Sensor brackets on a field robot's mast must be movable up and down and hold without drilling the tube. The bracket half exists; design the counterpart that clamps it.

The mast is a 28 mm tube, and its axis is the datum. The bracket is 10 mm thick and 50 mm wide, wraps the tube's front, and its flat face stops 0.5 mm in front of the axis. In that face are two M4 threads, 19.5 mm to each side, at half its thickness. Up to two 3 mm leads run down the back of the tube, side by side, their centres 15.6 mm from the axis. They must pass without being pinched.

The load is light: a 60 g camera 85 mm out, or a compass, shaken by rough ground. It stands outdoors, within reach of hands. Four are needed a year.

To grip, the two halves must never touch. I therefore stop this one 0.5 mm behind the tube's axis, which leaves a 1 mm gap to the bracket, and the two M4 screws press only on the tube.

The leads need a passage exactly where the clamp wraps the tube. A pocket 12 mm wide runs through the cap and reaches 18.5 mm from the axis; the leads end at 17.1 mm. Behind it 5.5 mm of metal carries the bending between the screws, so the cap is 23.5 mm deep.

It has the bracket's 50 mm width and 10 mm thickness, so both halves come from the same aluminium 6061 plate. The laser cuts the tube's seat and the pocket with the outline. Only the two 4.5 mm screw holes are drilled, because they run through the depth of the plate. They keep 3.2 mm of metal to the tube's seat. The tumbler breaks the edges.

The part in FreeCAD (millimetres):

```python
"""Shelf cap."""

import FreeCAD as App
import Part
from FreeCAD import Vector

AFT = Vector(1, 0, 0)
BOTH = (-1, 1)
CLEAR = {2: 2.4, 3: 3.4, 4: 4.5, 5: 5.5, 6: 6.6}  # ISO 273 medium
UPPER_TUBE = 28
SHELF_T, SHELF_W, SHELF_SCREW, CAP_DEEP = 10, 50, 19.5, 24


def span(x0, x1, y0, y1, r):
    block = Part.makeBox(x1 - x0, y1 - y0, SHELF_T, Vector(x0, y0, 0))
    upright = [e for e in block.Edges if e.BoundBox.ZLength > SHELF_T / 2]
    return block.makeFillet(r, upright)


def holes(shape, points, out, d, depth):
    """Holes from points on a face that looks toward out."""
    for p in points:
        shape = shape.cut(Part.makeCylinder(d / 2, depth, p, out * -1))
    return shape


cap = span(0.5, CAP_DEEP, -SHELF_W / 2, SHELF_W / 2, 1)
cap = cap.cut(Part.makeCylinder(UPPER_TUBE / 2, SHELF_T))
cap = cap.cut(span(5, UPPER_TUBE / 2 + 4.5, -6, 6, 2))  # the cables pass here
cap = holes(cap, [Vector(CAP_DEEP, side * SHELF_SCREW, SHELF_T / 2) for side in BOTH], AFT, CLEAR[4], CAP_DEEP)

result = cap.removeSplitter()
Part.show(result)
```
